Four of these hang under the deck of a toy rover and carry its two axles, which makes 80,000 a year. Take the deck's underside, at the middle of the slot, as datum. The deck is 2 mm thick and its slot is 9.95 × 2 mm. A plain 2 mm steel axle crosses at right angles 10.5 mm below, turns at 33 rpm and pushes up with 12 N at worst. A 5 mm sleeve on the axle rubs against the outer face. The floor is 28 mm below the datum. The kit uses no glue and stocks one screw, 2 × 5 mm with a 4.8 mm flange.

At 33 rpm and 12 N the axle can run straight in wood: 12 / (2 × 2) = 3 MPa. The bracket is therefore a laser-cut piece of 2 mm plywood with a 2.2 mm hole, and no bush.

It is 13 mm wide, so a 1.5 mm shoulder on each side of the 10 mm tab bears on the deck. It is 14 mm deep, which leaves 2.4 mm of wood under the hole and gives the sleeve a full face to run on, since the sleeve reaches 13 mm down. The lower corners are rounded to 1.5 mm.

The tab has a 1.2 mm slit. A screw from above spreads it, and the tab ends 0.2 mm below the deck's top so that the flange clamps the deck. The slit runs 3.5 mm into the bracket; the screw's tip stops at 3 mm.

The part in CadQuery (millimetres):

```python
"""Axle bracket, drawn flat: y points up from the deck's underside, and the middle of the slot is at z = PLY / 2."""

import cadquery as cq

PLY = 2  # set to the measured thickness of each batch, and cut the deck's slots to match
TAB = 10
TAB_LEAD_IN = 0.3
SLIT_W, SLIT_DEPTH = 1.2, 5.5  # a screw in the slit spreads the tab; the depth counts from the slotted plate's far face
TAB_SET_BACK = 0.2  # a slit tab ends below that face, so that the screw's flange clamps the plate
AXLE_D = 2
BRACKET_L = 13
BRACKET_H = 14
BRACKET_R = 1.5
AXLE_DROP, AXLE_HOLE = 10.5, AXLE_D + 0.2


def add_tab(plate, at, heading, width, slit=0):
    """Adds a tab to the plate. It stands on the edge at `at` and points to `heading`, in degrees from +x."""
    half, end = width / 2, PLY - TAB_SET_BACK if slit else PLY
    edge = cq.Workplane("XY", origin=(*at, 0)).transformed(rotate=(0, 0, heading - 90))
    plate = plate.union(
        edge.polyline([(half, 0), (half, end - TAB_LEAD_IN), (half - TAB_LEAD_IN, end), (TAB_LEAD_IN - half, end),
                       (-half, end - TAB_LEAD_IN), (-half, 0)])
        .close()
        .extrude(PLY)
    )
    if slit:
        plate = plate.cut(edge.center(0, PLY - slit / 2).rect(SLIT_W, slit).extrude(PLY))
    return plate


plate = (
    cq.Workplane("XY")
    .box(BRACKET_L, BRACKET_H, PLY, centered=(True, False, False))
    .translate((0, -BRACKET_H, 0))
    .edges("|Z and <Y")
    .fillet(BRACKET_R)
    .faces(">Z")
    .workplane(origin=(0, -AXLE_DROP, 0))
    .hole(AXLE_HOLE)
)
bracket = add_tab(plate, (0, 0), 90, TAB, SLIT_DEPTH)

result = bracket
```
